The fixed foot of a six-axis robot arm houses the first axis' drive and the cable entry. 300 a year. Datum: first axis at the mounting face; z up, x rearward; mm.

- Mount: four M12 on a 190 square, two 8 mm dowels at (-70, ±100).
- Gear unit: flange Ø142 seated at z 181, twelve M5 on Ø132; wires pass on the axis.
- Turret: turns 1 above z 228 on a Ø190 lip seal, 6 wide.
- Stop ring: shoe and pads 20 high, outer radius 97, on z 184.5, kept from rising; its block takes 8 kN on three M6 (Ø158; 168°, 180°, 192°).
- Motor: 80 square, 121 long, upright at x 60; its lowest 25 is a cap 50 square. Its plate bolts up against z 139 with M5 at x 30 and 48, y ±53, and enters from below.
- Rear connector cap: meets the base at x 188, four M4 at (y ±38, z 183) and (±42.5, 78).
- Bottom plate: Ø202, shuts the motor's opening; six M4 on Ø190 at z 7, all of it above z 0.
- Small parts: two belt tensioners against z 139, M4 at x 6, y ±48 and ±66; on z 14, facing down, a cable tie bracket with two M3 at (-74, ±6) and the M4 earth screw at (-65, 45). A gauge's 3 mm pin enters the column at 55°, z 214, to set the axis' zero.
- Loads: 400 N m tilting, 350 N m about the axis. Dust and oil mist.

One hollow body has to carry the gear unit, the motor and the stop. I sand cast it in A356 round a core, since a billet would mostly become chips. It lies on its side in the mould, so the outside leans 1.2° from the middle plane.

The column narrows to 210 mm with a 10 mm wall. The motor's far side reaches x 100, past the 95 mm inner radius, so the column opens into a rear box that also leads to the connectors. Two 12 mm shelves take the motor plate, and a 178 mm opening below lets the motor in.

The stop ring runs in a milled track of 97 mm radius and 20.5 mm height. A lip of 86 mm radius above it keeps the pads down. The foot is 230 mm square and 20 mm thick. The column is in the way of a spot facer, so a 90 mm disc cutter faces the four bolt seats from the corners.

The model, in CadQuery:

```python
"""Base."""

import math
import cadquery as cq

DRAFT = math.tan(math.radians(1.2))  # every outer cast face, the foot too, leans so much from the parting
FOOT, FOOT_T, FOOT_R, FOOT_PITCH, FOOT_HOLE = 230, 20, 20, 190, 13.5
BASE_H = 228
COLUMN = [(112, 27), (109, 60), (105.5, 100), (105, 140), (107, 182), (109.5, 221)]  # radius, height
BOX_SEAM, BOX_END = 188, 235
BOX_ROWS = [(60, 22, 222, 70, 5), (105, 23, 220, 67, 5), (150, 28, 212, 60, 5), (BOX_SEAM, 41, 201, 52, 5), (212, 55, 192, 46, 4.6), (228, 68, 181, 41, 4.3), (BOX_END, 75, 173, 35, 4)]
BOX_WEB = [(10, 50, 114, 69, 8), (21, 50, 114, 67, 8), (32, 50, 115, 64.5, 8), (50, 50, 122, 62, 8), (70, 50, 126, 59, 8)]  # blends the cable box into the foot
COLUMN_BLEND = 2.5


def quarter(n):
    """Poles of one quarter of a section of fullness n, from (1, 0) to (0, 1)."""
    full = 0.5 ** (1 / n)
    k = (8 * min(full, 0.8) - 4) / 3
    square = max(full - 0.8, 0) / (31 / 32 - 0.8)
    side = [(1, 0), *((u + (1 - u) * square, v + (1 - v) * square) for u, v in ((1, 0.6 * k), (0.7 + 0.3 * k, 0.3 + 0.6 * k)))]
    return side + [(v, u) for u, v in reversed(side)]


def section(row, along):
    """The outline of a section, in four edges. They lean in from the parting at y = 0 by the draft."""
    at, low, high, half, n = row
    mid, depth, edges = (low + high) / 2, (high - low) / 2, []
    for way, side in ((1, 1), (-1, 1), (-1, -1), (1, -1)):
        poles = [(mid + way * u * (depth - DRAFT * half * v), side * half * v) for u, v in quarter(n)][::way * side]
        edges.append(cq.Edge.makeBezier([cq.Vector(c, y, at) if along == "z" else cq.Vector(at, y, c) for c, y in poles]))
    return cq.Wire.assembleEdges(edges)


def even(rows, count):
    """Rows at even steps, on curves that pass through the given ones without overshooting."""
    steps = [math.hypot(b[0] - a[0], max(abs(v - u) for u, v in zip(a[1:4], b[1:4]))) for a, b in zip(rows, rows[1:])]
    rates = [[(v - u) / h for u, v in zip(a, b)] for a, b, h in zip(rows, rows[1:], steps)]
    slopes = [rates[0], *([2 * p * q / (p + q) if p * q > 0 else 0 for p, q in zip(a, b)] for a, b in zip(rates, rates[1:])), rates[-1]]
    out = []
    for i in range(count):
        s, k = i * sum(steps) / (count - 1), 0
        while k < len(steps) - 1 and s > steps[k]:
            s, k = s - steps[k], k + 1
        t, h = s / steps[k], steps[k]
        out.append([(1 + 2 * t) * (1 - t) ** 2 * a + t * (1 - t) ** 2 * h * p + t * t * (3 - 2 * t) * b + t * t * (t - 1) * h * q for a, b, p, q in zip(rows[k], rows[k + 1], slopes[k], slopes[k + 1])])
    return out


def body(rows, along, wall=0):
    """A smooth solid through the rows, or the room inside a wall."""
    near = [(rows[max(k - 1, 0)], rows[k + 1]) for k in range(len(rows) - 1)]
    thick = [[wall * math.hypot(1, (b[i] - a[i]) / (b[0] - a[0])) for i in (1, 2, 3)] for a, b in near] + [[wall] * 3]
    rows = even([(r[0], r[1] + t[0], r[2] - t[1], r[3] - t[2], r[4]) for r, t in zip(rows, thick)], len(rows) + 4)
    return cq.Workplane(obj=cq.Solid.makeLoft([section(r, along) for r in rows]))


X, Y, Z = cq.Vector(1, 0, 0), cq.Vector(0, 1, 0), cq.Vector(0, 0, 1)
PITCH = {3: 0.5, 4: 0.7, 5: 0.8, 6: 1.0}
STOCK = 2  # cast faces stand so far over machined ones
LEAD = 0.5  # lead-in chamfer
POINT = math.tan(math.radians(20))  # 140 degree drill


def frame(at, way, turn=0):
    """A place whose Z points along way."""
    x_dir = Z if abs(way.x) > 0.99 else Y.cross(way) if abs(way.x) > 0.01 else X
    return cq.Plane(at, x_dir, way).rotated((0, 0, turn))


def spots(place, points, z=0):
    return [place.toWorldCoords((x, y, z)) for x, y in points]


def polar(r, angle):
    return r * math.cos(math.radians(angle)), r * math.sin(math.radians(angle))


def circle(pcd, angles):
    return [polar(pcd / 2, a) for a in angles]


def every(count, start=0):
    return [start + 360 * k / count for k in range(count)]


def corners(x, y):
    return [(x, y), (-x, y), (-x, -y), (x, -y)]


def round_tool(points):
    """A round piece from its section, as (radius, z)."""
    return cq.Workplane("XZ").polyline(points).close().revolve()


def block(x0, x1, y0, y1, z0, z1):
    return cq.Workplane().box(x1 - x0, abs(y1 - y0), z1 - z0, centered=False).translate((x0, min(y0, y1), z0))


def rod(at, d, length):
    return cq.Workplane(frame(at, Z, 7)).circle(d / 2).extrude(length)


def seat(at, way, d, depth, fit=False):
    """The cutter of a bore; one that fits has a lead-in."""
    r = d / 2
    mouth = [(r + LEAD + 0.2, 0.2), (r, -LEAD)] if fit else [(r, 0.2)]
    tool = round_tool([(0, 0.2), *mouth, (r, -depth), (0, -depth)]).val()
    return cq.Workplane(obj=tool.moved(cq.Location(frame(at, way, 7))))


def holes(places, way, d, depth, kind="clear"):
    """The cutters of equal holes. kind: clear, tap, ream, pin (reamed to its floor), sink; way points out of the mouth."""
    r, pitch = d / 2, PITCH.get(d, 0)
    core = r - {"tap": pitch / 2, "ream": 0.1}.get(kind, 0)
    deep = depth + {"tap": 2.5 * pitch, "ream": 1.5}.get(kind, 0)
    pilot = [(core, -depth), (core, -deep)] if core < r else []
    tool = round_tool([(0, 0.2), (r, 0.2), (r, -depth), *pilot, (0, -deep - (0 if kind == "sink" else core * POINT))]).val()
    return cq.Workplane().newObject([tool.moved(cq.Location(frame(p, way, 7))) for p in places])


HERE = cq.Plane.XY()
REDUCER_FLANGE, REDUCER_FLANGE_PCD, REDUCER_START, REDUCER_LENGTH = 142, 132, 15, 55
TIE_PITCH = 12  # the two M3 of every tie bracket
TIE_HOLES = [(0, TIE_PITCH / 2), (0, -TIE_PITCH / 2)]
LIP_SHAFT, LIP_BORE = 180, 190
BELT_TEETH, BELT_LENGTH = 36, 300  # both pulleys have the same teeth
BELT_PITCH = 5
CENTRES = (BELT_LENGTH - BELT_TEETH * BELT_PITCH) / 2  # centre distance of the belt

J1_HUB = 236  # the turret's flange lies on it
FLANGE = frame((0, 0, J1_HUB), -Z)
PLATE_T = 8
J1_MOTOR_Z = 131
PLATE = frame((CENTRES, 0, J1_MOTOR_Z), Z, 180)
SLOTS = [(x, s * 53) for x in (12, 30) for s in (1, -1)]
SLOT_BOLT = 5
ZERO_D, ZERO_DEPTH = 3, 6

BASE_WALL = 10
BOX_WALL = 7
DECK = (169, 184.5)
SHELF_Z = J1_MOTOR_Z + PLATE_T
SHELF_T, PAD_H = 12, 1.5  # beside its pad a shelf is as thick as the wall that feeds it
BOTTOM_D = 202
BOTTOM_SINK = 7
BOTTOM_OPEN = 178
TRACK_R, TRACK_H, TRACK_STOCK, LIP_R, LIP_TOP = 97, 20.5, 2.5, 86, 216
STOP_BLOCK = frame(Z * DECK[1], Z, 180)
BLOCK_BOLTS = circle(158, (-12, 0, 12))
BOTTOM_BOLTS = circle(190, every(6, 30))
CAP_BOLTS = [cq.Vector(BOX_SEAM, s * y, z) for y, z in ((38, 183), (42.5, 78)) for s in (1, -1)]
FLOOR_LUG_Z, FLOOR_LUG_R = 14, 74  # two lugs in the bottom opening take the tie bracket and the earth screw
BASE_TIE = frame((-FLOOR_LUG_R, 0, FLOOR_LUG_Z), -Z)
BASE_EARTH = frame((*polar(FLOOR_LUG_R + 5, 145), FLOOR_LUG_Z), -Z)
TENSIONERS = [frame((6, s * 57, SHELF_Z), -Z) for s in (1, -1)]  # one on each side of the belt, so that the motor plate slides square
TENSIONER_BOLTS = [(0, 9), (0, -9)]
PAD_R, PAD_Y, PAD_X = 76, 44, (-42, 56)  # the two machined pads under the shelves
BASE_TOP = {
    "seal seat": seat(Z * BASE_H, Z, LIP_BORE, 8, True),
    "flange seat": seat(Z * DECK[1], Z, REDUCER_FLANGE, DECK[1] - J1_HUB + REDUCER_LENGTH, True),
    "sleeve clearance": seat(Z * BASE_H, Z, LIP_SHAFT + 5, BASE_H - LIP_TOP),
    "lip": seat(Z * LIP_TOP, Z, 2 * LIP_R, LIP_TOP - DECK[1]),
    "flange bolts": holes(spots(FLANGE, circle(REDUCER_FLANGE_PCD, every(12, REDUCER_START)), REDUCER_LENGTH), Z, 5, 14, "tap"),
    "stop block": holes(spots(STOP_BLOCK, BLOCK_BOLTS), Z, 6, 18, "tap"),
}
BASE_UNDER = {
    "plate recess": seat(Z * 0, -Z, BOTTOM_D + 1, BOTTOM_SINK),
    "plate screws": holes(spots(HERE, BOTTOM_BOLTS, BOTTOM_SINK), -Z, 4, 7.1, "tap"),
    "foot bolts": holes(spots(HERE, corners(FOOT_PITCH / 2, FOOT_PITCH / 2)), -Z, FOOT_HOLE, FOOT_T + 1),
    "dowels": holes(spots(HERE, [(-70, 100), (-70, -100)]), -Z, 8, 10, "ream"),
    "motor plate": holes(spots(PLATE, SLOTS, PLATE_T), -Z, SLOT_BOLT, SHELF_T + 2, "tap"),
    "tensioner": holes([p for place in TENSIONERS for p in spots(place, TENSIONER_BOLTS)], -Z, 4, SHELF_T + 2, "tap"),
    "tie face": holes([BASE_TIE.origin - Z * STOCK], -Z, 26, STOCK, "sink"),
    "tie bracket": holes(spots(BASE_TIE, TIE_HOLES), -Z, 3, 7, "tap"),
    "earth face": holes([BASE_EARTH.origin - Z * STOCK], -Z, 16, STOCK, "sink"),  # stays unpainted
    "earth thread": holes([BASE_EARTH.origin], -Z, 4, 8, "tap"),
}
FOOT_SEAT, SEAT_CUTTER, SEAT_OUT = FOOT_T - 1.3, 90, FOOT_PITCH / 2 + 21.5
BOLT_SEATS = holes(spots(HERE, corners(SEAT_OUT, SEAT_OUT), FOOT_SEAT + 4), Z, SEAT_CUTTER, 4, "sink")
BASE_REAR = {"cap screws": holes(CAP_BOLTS, X, 4, 9, "tap")}
ZERO = {"zero hole 1": holes([cq.Vector(*polar(109.3, 55), 214)], cq.Vector(*polar(1, 55), 0), ZERO_D, ZERO_DEPTH, "pin")}


def column(wall, closing):
    return (
        cq.Workplane("XZ")
        .spline([(r - wall, z) for r, z in COLUMN])
        .polyline(closing, includeCurrent=True)
        .close()
        .revolve()
        .rotate((0, 0, 0), (0, 0, 1), 135)
    )


def base_skin():
    half, lean = FOOT / 2, DRAFT * FOOT / 4
    foot = (
        cq.Workplane(origin=(0, 0, -8))
        .polyline([(half + lean, 0), (half - lean, half), (lean - half, half), (-half - lean, 0)])
        .close()
        .extrude(40)
        .edges("|Z and >Y")
        .fillet(FOOT_R)
        .intersect(
            cq.Workplane("YZ")
            .polyline([(0, -9), (FOOT, -9), (FOOT, FOOT_T - 3 * lean), (0, FOOT_T + lean)])
            .close()
            .extrude(FOOT, both=True)
        )
        .edges()
        .filter(lambda e: e.Center().z > FOOT_T - 3 and abs(e.Center().y) > 1)
        .fillet(2)
        .mirror("XZ", union=True)
    )
    r, z = COLUMN[0][0], FOOT_T - 1
    blend = (
        cq.Workplane("XZ")
        .moveTo(r + COLUMN_BLEND, z)
        .threePointArc((r + 0.9, z + 2.2), (r - 0.2, z + 6))
        .lineTo(r - 3, z - 4)
        .lineTo(r + COLUMN_BLEND, z - 4)
        .close()
        .revolve()
        .rotate((0, 0, 0), (0, 0, 1), 45)
    )
    return (
        foot.union(column(0, [(108, BASE_H - 1), (108, BASE_H + 8), (0, BASE_H + 8), (0, 12), (112.5, 12)]))
        .union(blend)
        .union(body(BOX_ROWS, "x"))
        .union(body(BOX_WEB, "z"))
    )


def base_room():
    """Motor bay, reducer well and cable box"""
    floor, roof, track, lip = DECK[1] + TRACK_STOCK, DECK[1] + TRACK_H - TRACK_STOCK, TRACK_R - TRACK_STOCK, LIP_R - TRACK_STOCK
    cable_box = body(BOX_ROWS, "x", BOX_WALL).intersect(block(0, BOX_SEAM - 14, -99, 99, 0, 300)).cut(rod(Z * DECK[0], 208, 99))
    bay = column(BASE_WALL, [(0, COLUMN[-1][1]), (0, COLUMN[0][1])]).intersect(block(-200, 200, -200, 200, 0, DECK[0]))
    well = [(36, floor), (track, floor), (track, roof), (lip, roof), (lip, LIP_TOP + TRACK_STOCK), (90, LIP_TOP + TRACK_STOCK), (90, BASE_H + 8), (0, BASE_H + 8)]
    window = cq.Workplane().box(28, 62, 130, centered=(False, True, True)).edges("|X").fillet(14).translate((BOX_SEAM - 20, 0, 121))
    room = (
        cable_box.union(bay)
        .union(round_tool([(0, -8), (BOTTOM_OPEN / 2, -8), (BOTTOM_OPEN / 2, 18), (102.5, 18), (102.5, 28), (36, 28), *well]))
        .union(window)
    )
    for at, d in ((BASE_TIE.origin, 22), (BASE_EARTH.origin, 12)):
        web = (
            cq.Workplane(cq.Plane(at, (at.x, at.y, 0), (0, 0, 1)))
            .workplane(offset=1.5)
            .box(32, d - 2, 9.5, centered=(False, True, False))
        )
        room = room.cut(rod(at - Z * STOCK, d, 14)).cut(web)
    for s in (1, -1):
        shelf = block(*PAD_X, s * PAD_Y, s * 110, SHELF_Z - STOCK, SHELF_Z + SHELF_T)
        room = room.cut(shelf.intersect(rod(Z * 100, 2 * PAD_R, 60).union(block(-200, 200, -200, 200, SHELF_Z + PAD_H, 200))))
    return room


part = base_skin().intersect(block(-200, BOX_SEAM, -200, 200, 0, BASE_H)).cut(base_room())
for s in (1, -1):
    pad = block(PAD_X[0] - 1, PAD_X[1] + 1, s * (PAD_Y - 1), s * 99, SHELF_Z - 3, SHELF_Z)
    part = part.cut(pad.intersect(rod(Z * 100, 2 * PAD_R + 2, 60)))
part = part.cut(rod(Z * DECK[1], 2 * TRACK_R, TRACK_H))
for tools in (*BASE_TOP.values(), *BASE_UNDER.values(), *BASE_REAR.values(), BOLT_SEATS, *ZERO.values()):
    part = part.cut(tools)

result = part
```
